This is one half of the cover round a snake robot's foremost servo; its partner meets it at y = 0. Datum: x runs backward along the body, and the first hinge is along z at x = 70.

The servo spans x 34.75 to 81.25, 28.5 mm in y and 34 in z, with M2.5 threads in its side at (x, z) = (41, −6) and (65, 6). A circuit board at x 28.2 to 29.8 reaches y = 21.4. A second one, the tap board, lies on the servo at x 31.3 to 49 and z 17 to 18.2, with plugs up to z = 22.5; three leads turn from the first board's edge to it inside this half. A camera board, 12.5 mm to each side, stands at x 12.6 to 14.2.

A domed cap, 56 mm round with flats 52 across, ends at x = 21. It is fixed by an M2.5 screw at x = 16 through a pad whose inner face is at y = 21.5. On the partner's side the cap has a 9.4 mm keyway, which this half must not enter.

The next link's six teeth, 2.4 mm wide at 5.4 pitch, swing ±90° about the hinge down to y = 17.5, and its cheeks pass at |z| = 17.5. The servo can press the seam on a rung with 67 N. Two a year.

At two a year this is a print. I use ABS, which takes a warm servo, and lay it on its flat side.

The 67 N comes from 3.3 N m at 49 mm, and it lands on the open front edge at x = 21.2. The wall there is 3.6 mm as far back as x = 30.7. Its inner face at y = 22.4 still clears the circuit board by 1 mm.

A lug reaches forward into the cap, from y = 16.5 to 21.5, so it clears the camera and bears on the cap's pad. It carries a heat-set M2.5 insert at x = 16, because a thread cut in ABS would not last many openings. Its hole is 3.2 mm, 0.3 mm less than the insert's outside diameter: at the full 3.5 mm the knurl would have nothing to melt into and the insert would turn with the screw. A 45° root joins it to the wall and passes the circuit board's edge by 0.3 mm. At 13 mm wide it can't enter the 9.4 mm keyway, so the cap goes on one way only.

Round the servo are two counterbored screws, six 3 mm slots, down to y = 16.5, for the swinging teeth, and flats at z = ±17 for the cheeks, with 20° ramps that fall 2.5 mm before the step down to them.

The model, in build123d:

```python
"""Head shell."""

from functools import cache
from math import cos, radians, sin, tan
from build123d import *

LINK = 70
RESERVE = 2  # the shells stay clear of each other so many degrees further
BODY_D = 56
FLATS = 52
WALL = 1.6
SEAM = 0.2
FIT = 0.2  # printed pocket round a metal part
RUN = 0.5  # between shells that move past each other
SWEEP = 1  # between shells that close on each other at a right angle
LEAD_IN = 0.5
M25_SINK = 5.2
M25_CLOSE = 2.7
M25_INSERT = (3.5, 4)  # outside diameter, length
INSERT_MELT = 0.3  # the insert's hole is so much narrower, and the knurl melts into it
SERVO_W = 28.5
SERVO_L = 46.5
SERVO_T = 34
SERVO_NOSE = 11.25
SERVO_BACK = SERVO_NOSE - SERVO_L
SERVO_END = LINK + SERVO_BACK
SIDE_HOLES = [(x, z) for x in (-29, -5) for z in (-6, 6)]  # X430 side face, 12 x 24
SHELL_SCREWS = SIDE_HOLES[::3]  # each shell takes two of them, across the diagonal that leaves the cables' turn free
SHEET = 2.5
ARM_W = 24
BASE = SERVO_END - SHEET
NOSE_R = 21
NOSE_OFFSET = FLATS / 2 - NOSE_R
ARM_ROOM = ARM_W + 2 * RUN  # width of the ring's deepest hollow
SWEEP_R = BODY_D / 2 + SWEEP  # what the next link takes up at a right angle
TONGUE_R, TONGUE_FLARE = 16, 14  # round end of the cheek, and the angle at which it widens
TONGUE_HALF = TONGUE_R / cos(radians(TONGUE_FLARE))
SHOULDER, SHOULDER_FLARE = LINK - TONGUE_HALF - RUN, TONGUE_FLARE + RESERVE
SHOULDER_RAMP, SHOULDER_DROP = 20, 2.5  # angle and depth of the ramp on which a rung rides up
RING = BASE + SEAM  # where the cut for the cheeks' flats starts
RING_WALL, CORNER_WALL, CORNER_TOP = 2.8, 2.4, 21.4  # the ring bears the robot's whole weight on one rung
SLOTS, GAP, TOOTH = 6, 3, 2.4
COMB_PITCH = GAP + TOOTH
SLOT_END, SLOT_RAMP, SLOT_RISE = LINK - 6, (LINK - 20, LINK - 10), 6
SEAT = 16.5  # floor of the slots and of the counterbores
BOSS_D = M25_SINK + 2 * WALL
ROOM = 0.6  # between the thick wall and the tap board
TAP_FROM = 31.3
HEAD_SEAM, HEAD_WALL = 21, 3.6  # the wall bears the first servo's full push against a rung
LUG_X = 16
LUG_L = 9
LUG_IN = 16.5
LUG_OUT = 21.5
LUG_W = 13
LOW = (Align.CENTER, Align.CENTER, Align.MIN)
HIGH = (Align.CENTER, Align.CENTER, Align.MAX)
CORNER = (Align.MIN, Align.MIN, Align.MIN)
BESIDE = (Align.MIN, Align.MIN, Align.CENTER)
FROM_LEFT = (Align.MIN, Align.CENTER)


def side(y):
    """The plane across y, with u along x and v along z; what is drawn on it is extruded outward by a negative amount."""
    return Plane.XZ.offset(-y)


def section(x, inset=0, above=-BODY_D):
    """The body's outline at x, a circle with four flats, as far as it lies above y."""
    with BuildSketch(Plane.YZ.offset(x)) as outline:
        Circle(BODY_D / 2 - inset)
        Rectangle(FLATS - 2 * inset, FLATS - 2 * inset, mode=Mode.INTERSECT)
        with Locations((above, 0)):
            Rectangle(2 * BODY_D, BODY_D, align=FROM_LEFT, mode=Mode.INTERSECT)
    return outline.sketch


def flank(plane, inset):
    """The outline of the nose's side, from the centre of its rounded corner outward."""
    with BuildSketch(plane) as outline:
        with Locations((-NOSE_OFFSET, 0)):
            Circle(BODY_D / 2 - inset)
        Rectangle(NOSE_R - inset, SERVO_T - 2 * inset, align=FROM_LEFT, mode=Mode.INTERSECT)
    return outline.sketch


def nose(inset=0):
    """Half of the nose beyond the servo's axis: the body's side, led round a corner to the tip."""
    corner = (LINK + NOSE_OFFSET, NOSE_OFFSET, 0)
    with BuildPart() as half:
        with Locations((LINK, SEAM / 2, 0)):
            Box(NOSE_OFFSET, NOSE_OFFSET - SEAM / 2, SERVO_T - 2 * inset, align=BESIDE)
        extrude(flank(Plane(corner, x_dir=(0, 1, 0), z_dir=(-1, 0, 0)), inset), NOSE_OFFSET)
        tip = Plane(corner, x_dir=(1, 0, 0), z_dir=(0, -1, 0))
        revolve(flank(tip, inset), Axis(corner, (0, 0, 1)), 90)
        extrude(flank(tip, inset), NOSE_OFFSET - SEAM / 2)
    return half.part


def shoulder(inset=0):
    """What lies before the shoulder. It follows the next link's cheek at a right angle, and its edge falls all round at a shallow ramp."""
    lean = radians(SHOULDER_FLARE)
    with BuildPart() as ramp:
        for back in (LINK / 2, inset):
            drop = SHOULDER_DROP + inset - back * tan(radians(SHOULDER_RAMP))
            with BuildSketch(Plane((SHOULDER - back, 0, 0), x_dir=(-sin(lean), cos(lean), 0), z_dir=(cos(lean), sin(lean), 0))):
                Ellipse((BODY_D / 2 - drop) / cos(lean), BODY_D / 2 - drop)
                Rectangle((FLATS - 2 * drop) / cos(lean), FLATS - 2 * drop, mode=Mode.INTERSECT)
        loft(ruled=True)
    return ramp.part


def slot_floor(inset=0):
    """What lies under the long slots: their floor rises toward the nose."""
    low, high, end = SEAT - inset, SEAT + SLOT_RISE - inset, SLOT_END + inset
    with BuildSketch(Plane.XY) as plan:
        Polygon((SLOT_RAMP[0] + inset / 2, low), (2 * LINK, low), (2 * LINK, BODY_D), (end, BODY_D), (end, high), (SLOT_RAMP[1] + inset / 2, high), align=None)
    return plan.sketch


@cache
def servo_shell(start):
    """Half of the shell round a servo, open at start: ring, shoulders, slotted side and nose."""
    screws = [(LINK + x, z) for x, z in SHELL_SCREWS]
    with BuildPart() as shell:
        extrude(section(start, above=SEAM / 2), LINK - start)
        with BuildPart(mode=Mode.SUBTRACT):  # flats over which the next link's cheeks swing, and the ramps before the step down to them
            with Locations((RING, 0, SERVO_T / 2)):
                Box(LINK, BODY_D / 2, BODY_D / 4, align=CORNER)
            add(shoulder(), mode=Mode.SUBTRACT)
            mirror(about=Plane.XY)
        add(nose())
        with BuildPart(mode=Mode.SUBTRACT):  # hollow of the nose, which runs on under the slots
            extrude(section(start, WALL, 0), LINK - start)
            extrude(slot_floor(WALL), SERVO_T / 2 - WALL, both=True, mode=Mode.INTERSECT)
            add(nose(WALL))
            with Locations((SLOT_RAMP[0] + WALL / 2, 0, 0)):
                Box(LINK - SLOT_RAMP[0] - WALL / 2, SEAT - WALL, SERVO_T - 2 * WALL, align=BESIDE)
            with BuildSketch(side(0)):  # boss of the screw, with a web back to the slots' floor
                with Locations(screws[1]):
                    Circle(BOSS_D / 2)
                    Rectangle(LINK, 2 * WALL, align=(Align.MAX, Align.CENTER))
                with Locations((LINK + NOSE_OFFSET, 0)):  # web that passes a knock on the nose to the servo
                    Rectangle(FLATS, WALL, align=FROM_LEFT)
            extrude(amount=-BODY_D, mode=Mode.SUBTRACT)
        with BuildPart(mode=Mode.SUBTRACT):  # hollow of the ring, in which the lead makes its quarter turn to the tap board
            extrude(section(start, WALL, 0), LINK - start)
            Box(2 * LINK, BODY_D, ARM_ROOM, mode=Mode.INTERSECT)
            with BuildPart():
                extrude(section(start, CORNER_WALL, 0), LINK - start)
                Box(2 * LINK, BODY_D, CORNER_TOP, align=LOW, mode=Mode.INTERSECT)
            extrude(section(start, RING_WALL, 0), LINK - start)
            add(shoulder(WALL), mode=Mode.INTERSECT)
            with BuildSketch(side(0)):  # wall round the slots, and boss of the screw
                with Locations((LINK, 0)):
                    Circle(SWEEP_R + WALL)
                    Rectangle(2 * LINK, SERVO_T + 2 * FIT, mode=Mode.INTERSECT)
                with Locations(screws[0]):
                    Circle(BOSS_D / 2)
            extrude(amount=-BODY_D, mode=Mode.SUBTRACT)
        with BuildSketch(Plane.XY):  # pocket for the servo, with its lead-in
            front = LINK + SERVO_NOSE + FIT
            Polygon((SERVO_END, 0), (front + LEAD_IN, 0), (front, LEAD_IN), (front, SERVO_W / 2), (SERVO_END, SERVO_W / 2), align=None)
        extrude(amount=SERVO_T / 2 + FIT, both=True, mode=Mode.SUBTRACT)
        with BuildPart(mode=Mode.SUBTRACT):  # long slots, which take the next link's teeth; they start on an arch
            with BuildSketch(side(SEAT)):
                with GridLocations(1, COMB_PITCH, 1, SLOTS):
                    Rectangle(2 * LINK, GAP)
                with Locations((LINK, 0)):
                    Circle(SWEEP_R, mode=Mode.INTERSECT)
            extrude(amount=-BODY_D)
            extrude(slot_floor(), SERVO_T, both=True, mode=Mode.SUBTRACT)
        with Locations(side(SEAT)), Locations(*screws):
            Cylinder(M25_SINK / 2, BODY_D, align=HIGH, mode=Mode.SUBTRACT)
            Cylinder(M25_CLOSE / 2, BODY_D, mode=Mode.SUBTRACT)
    return shell.part


lug_w = LUG_W

start = HEAD_SEAM + SEAM
with BuildPart() as shell:
    add(servo_shell(start))
    with BuildPart():  # thick wall before the tap board
        extrude(section(start, above=SEAM / 2), TAP_FROM - ROOM - start)
        extrude(section(start, HEAD_WALL, 0), TAP_FROM - start, mode=Mode.SUBTRACT)
    with BuildSketch(Plane.XY):
        tip, root = LUG_X - LUG_L / 2, start + WALL
        Polygon((tip, LUG_IN), (root, LUG_IN), (root + FLATS / 2 - WALL - LUG_IN, FLATS / 2 - WALL), (start, FLATS / 2 - WALL), (start, LUG_OUT),
                (tip + LEAD_IN, LUG_OUT), (tip, LUG_OUT - LEAD_IN), align=None)
    extrude(amount=lug_w / 2, both=True)
    with Locations(side(LUG_IN)), Locations((LUG_X, 0)):
        Cylinder((M25_INSERT[0] - INSERT_MELT) / 2, LUG_OUT - LUG_IN, align=HIGH, mode=Mode.SUBTRACT)

result = shell.part
```
